The operator of a benchtop vacuum reactor lets argon in by a quarter-turn valve on the deck. This is its handle.

Requirements, with heights from the deck's top:
- It fits a steel stem with a 4.5 mm square from 9 to 20 mm.
- The valve's neck, 13.5 mm across, ends at 8.5 mm. The handle must not rub on it.
- A stop pin stands out from the stem at 7 mm, on the side where the tail belongs. With the handle off, it shows from above in a gap in the neck.
- One look must tell whether the valve is open, by a shape that then lies along the flow.
- Turning takes about 0.3 N m; against the stops a hand may reach 1.2 N m.
- It comes off and goes on again, because the valve's panel nut passes over the neck.
- Bare fingers, room temperature, an occasional wipe with ethanol.
- 30 a year, at a low price.

A round hub with a single tail shows the valve's state at a glance. The tail reaches 26 mm from the axis, so even 1.2 N m takes only about 50 N near its end (1.2 N m / 0.024 m). It narrows from 13 to 8 mm, and its underside is 14.5 mm above the deck.

The hub is 14 mm across and starts at 9 mm, 0.5 mm clear of the neck. Its square socket is 4.8 mm wide, which leaves the stem 0.15 mm a side for the spread of a printed hole. It takes the square's whole 11 mm, so the torque is spread over a long face of plastic.

A 4 mm cross hole takes a brass insert for an M3 set screw. The handle can then come off many times, where a thread cut in the plastic would wear.

The square also lets it go on a quarter turn out, and the tail then shows an open valve as shut. Nothing in the part as drawn prevents that. Each time the handle goes on, its tail must be set over the stem's stop pin, and the operator's instructions must say so.

It is printed in PA12 powder, because 30 a year won't pay for a mould. The sloped, ridged top costs nothing extra that way.

The model, in FreeCAD:

```python
"""Vent handle. A hub with a tail that lies along the flow when the valve is open.

Heights start at the axis of the valve's ports, 19 mm below the deck's top.
"""

import math

import FreeCAD as App
import Part
from FreeCAD import Vector

VENT_SQUARE = 4.5
SQUARE_PLAY = 0.3
HANDLE_Z, HANDLE_TOP, HANDLE_HUB_D, HANDLE_RIDGE_R = 28, 44, 14, 6
HANDLE_L, HANDLE_ROOT_W, HANDLE_TIP_W, HANDLE_TAIL_Z, HANDLE_TIP_TOP = 26, 13, 8, 33.5, 39.5
VENT_STEM_TOP = 39
HANDLE_SCREW_Z = 32
INSERT_D = 4
X = Vector(1, 0, 0)
Y = Vector(0, 1, 0)
Z = Vector(0, 0, 1)


def outline(origin, x_dir, y_dir, *corners):
    """A face through corners (u, v), or (u, v, radius) for a rounded one."""
    points = [origin + x_dir * c[0] + y_dir * c[1] for c in corners]
    spans = []  # the points where each corner starts and ends, with an arc's middle between
    for i, corner in enumerate(corners):
        p = points[i]
        if len(corner) == 2:
            spans.append([p])
            continue
        radius = corner[2]
        back = (points[i - 1] - p).normalize()
        ahead = (points[(i + 1) % len(points)] - p).normalize()
        half = back.getAngle(ahead) / 2
        length = radius / math.tan(half)
        middle = (back + ahead).normalize() * (radius / math.sin(half) - radius)
        spans.append([p + back * length, p + middle, p + ahead * length])

    edges = []
    for i, span in enumerate(spans):
        if len(span) == 3:
            edges.append(Part.Arc(*span).toShape())
        edges.append(Part.LineSegment(span[-1], spans[(i + 1) % len(spans)][0]).toShape())
    return Part.Face(Part.Wire(edges))


r, root, tip = HANDLE_HUB_D / 2, HANDLE_ROOT_W / 2, HANDLE_TIP_W / 2

hub = Part.makeCylinder(r, HANDLE_TOP - HANDLE_Z, Vector(0, 0, HANDLE_Z))
tail = outline(Vector(0, 0, HANDLE_TAIL_Z), X, Y,
               (-root, 0), (-tip, -HANDLE_L, tip - 1), (tip, -HANDLE_L, tip - 1), (root, 0)
               ).extrude(Z * (HANDLE_TOP - HANDLE_TAIL_Z))
side = outline(Vector(-r - 1, 0, 0), Y, Z,
               (r + 1, HANDLE_Z), (r + 1, HANDLE_TOP), (-2, HANDLE_TOP, 15), (-HANDLE_L - 1, HANDLE_TIP_TOP),
               (-HANDLE_L - 1, HANDLE_Z)).extrude(X * (2 * (r + 1)))
front = outline(Vector(0, -HANDLE_L - 1, 0), X, Z,
                (-r - 1, HANDLE_Z), (r + 1, HANDLE_Z), (r + 1, HANDLE_TOP - 6), (0, HANDLE_TOP + 2, HANDLE_RIDGE_R),
                (-r - 1, HANDLE_TOP - 6)).extrude(Y * (2 * (HANDLE_L + 1)))
handle = hub.fuse(tail).removeSplitter().common(side).common(front)

square = VENT_SQUARE + SQUARE_PLAY
socket = Part.makeBox(square, square, VENT_STEM_TOP + SQUARE_PLAY - HANDLE_Z,
                      Vector(-square / 2, -square / 2, HANDLE_Z))
screw_hole = Part.makeCylinder(INSERT_D / 2, HANDLE_HUB_D, Vector(0, 0, HANDLE_SCREW_Z), Y)

result = handle.cut(socket).cut(screw_hole).removeSplitter()
Part.show(result)
```
